This is the coloured ring of a headset on a reception robot's head. It frames a snap-in grille and holds the loudspeaker behind it.

Datum: the head's centre; z runs out through the ear, in mm.
- Head: ball of radius 88 with an opening 84 across. The headset's outside is a ball of radius 95.
- Speaker: flange front at z 76.2, sound opening 48, four 2.9 mm screws on a square of 42. A foam gasket 2 thick seals it.
- A chamber behind the speaker takes those screws. Together the parts must clamp the head's wall.
- Grille cap: 86.6 across, with three barbs at 120°, each 14° wide and standing out 0.5 at z 80.8. A gate scar lies half way between two of them. It must come off for service.
- A trim strip 29.6 wide and 2 thick crosses the ring's top, flush with the headset.

6,000 a year.

Rim, speaker baffle and catches come out of one mould as a single ABS piece.

The rim sits on the head's ball, 92.6 mm across at its foot, and tapers to 89.8 mm at the headset's surface. A notch at the top takes the trim strip. The baffle is 2 mm thick with a 48 mm opening.

Four spacers stand 1.2 mm below the baffle round the screws and limit how far the gasket is squeezed. They first stop 0.2 mm short of the speaker. The screws bend the baffle by that much, and this preload clamps the head's wall before the spacers seat.

The cap's barbs snap under small catches in the bore. Each catch has a window through the baffle beneath it, by which the mould forms the undercut without a slide. There are six windows of 15°: three for the barbs, and three between them that clear the cap's gate scar.

CAD program (CadQuery, mm):

```python
"""Ear ring."""

import math
import cadquery as cq

THIN = 2.0  # of the small mouldings
GAP = 0.2  # at seams between mouldings
GATE_FLAT = 0.4  # leaves room for the scar of a gate
CLEAR_D = 3.4
HEAD_R = 88
HEADSET_R = 95
STRIP_HALF = 14.8
STRIP_TAPER = 0.06
EAR_FOOT_R = 46.3
EAR_TOP_R = 44.9
EAR_CAP_R = 43.3
BAFFLE_Z, SNAP_Z, SNAP, SNAP_ANGLE, SNAPS, SNAP_WINDOW_R = 77.6, 80.8, 0.5, 14, 3, 41.7
SPEAKER_Z = 75.4
SPEAKER_PITCH = 42
SPEAKER_CUT = 48
SPEAKER_FLANGE = 0.8
SPEAKER_SPACER_D = 5.6
EAR_PRELOAD = 0.2  # the baffle gives this much before its spacers seat, and so clamps the head's wall


def tan(degrees):
    return math.tan(math.radians(degrees))


def on_ball(radius, across):
    """Height of a ball's surface at that distance from its axis."""
    return math.sqrt(radius ** 2 - across ** 2)


def post(tip, root, d, draft=0.6):
    """A drafted boss or core pin along z, d across at its tip."""
    long = root - tip
    return cq.Solid.makeCone(d / 2, d / 2 + long * tan(draft), long, cq.Vector(0, 0, tip))


def strip_form(grow=0, over=0, sweep=144):
    """The crown strip's section, carried over the crown."""
    # z points out through the ear, y up
    inner, outer = HEADSET_R - THIN - grow / 2, HEADSET_R + over
    low, high = STRIP_HALF - STRIP_TAPER + grow, STRIP_HALF + grow + over * STRIP_TAPER / THIN
    return (
        cq.Workplane("XY")
        .moveTo(-low, on_ball(inner, low))
        .threePointArc((0, inner), (low, on_ball(inner, low)))
        .lineTo(high, on_ball(outer, high))
        .threePointArc((0, outer), (-high, on_ball(outer, high)))
        .close()
        .revolve(sweep, (0, 0, 0), (1, 0, 0))
        .rotate((0, 0, 0), (1, 0, 0), -sweep / 2)
    )


bore, floor = EAR_CAP_R + 0.1, BAFFLE_Z + THIN


def snap_window():
    """Room for the cap's barbs: each catch has a window through the baffle under it, by which the mould forms it. Those between the barbs clear the cap's gate."""
    sweep = SNAP_ANGLE + 1
    return (
        cq.Workplane("XZ")
        .polyline([
            (SNAP_WINDOW_R - 0.1, 70),
            (bore + SNAP + 0.2, 70),
            (bore + SNAP + 0.04, SNAP_Z),
            (bore - 0.1, SNAP_Z + SNAP + 0.1),
            (SNAP_WINDOW_R + 0.4, SNAP_Z + SNAP + 0.1),
            (SNAP_WINDOW_R, BAFFLE_Z + THIN),
        ])
        .close()
        .revolve(sweep, (0, 0, 0), (0, 1, 0))
        .rotate((0, 0, 0), (0, 0, 1), -sweep / 2)
    )


def seat(r):
    return (r, on_ball(HEAD_R, r))


def crest(r):
    return (r, on_ball(HEADSET_R - GAP, r))


# rim, and the speaker's baffle
ring = (
    cq.Workplane("XZ")
    .moveTo(SPEAKER_CUT / 2, BAFFLE_Z)
    .lineTo(bore, BAFFLE_Z)
    .lineTo(*seat(bore + 0.1))
    .threePointArc(seat(45), seat(EAR_FOOT_R))
    .lineTo(*crest(EAR_TOP_R))
    .lineTo(*crest(bore + 0.1))
    .lineTo(bore, floor)
    .lineTo(SPEAKER_CUT / 2, floor)
    .close()
    .revolve(360, (0, 0, 0), (0, 1, 0))
)

window = snap_window()
for k in range(2 * SNAPS):
    ring = ring.cut(window.rotate((0, 0, 0), (0, 0, 1), 180 * k / SNAPS))

gate_flat = (
    cq.Workplane("XY", origin=(0, -(EAR_FOOT_R - GATE_FLAT / 2), BAFFLE_Z))
    .box(40, 10, 40, centered=(True, False, True))
    .translate((0, -10, 0))
)
ring = ring.cut(gate_flat).cut(strip_form(GAP, 1))

# Spacers that limit the gasket's squeeze
spacer = post(SPEAKER_Z + SPEAKER_FLANGE + EAR_PRELOAD, floor - 1, SPEAKER_SPACER_D, 2)
spacers = (
    cq.Workplane("XY")
    .rarray(SPEAKER_PITCH, SPEAKER_PITCH, 2, 2)
    .eachpoint(lambda loc: spacer.moved(loc), useLocalCoordinates=True)
)
for s in spacers.vals():
    ring = ring.union(cq.Workplane(obj=s))

result = (
    ring.copyWorkplane(cq.Workplane("XY", origin=(0, 0, floor)))
    .rarray(SPEAKER_PITCH, SPEAKER_PITCH, 2, 2)
    .hole(CLEAR_D, 4)
)
```
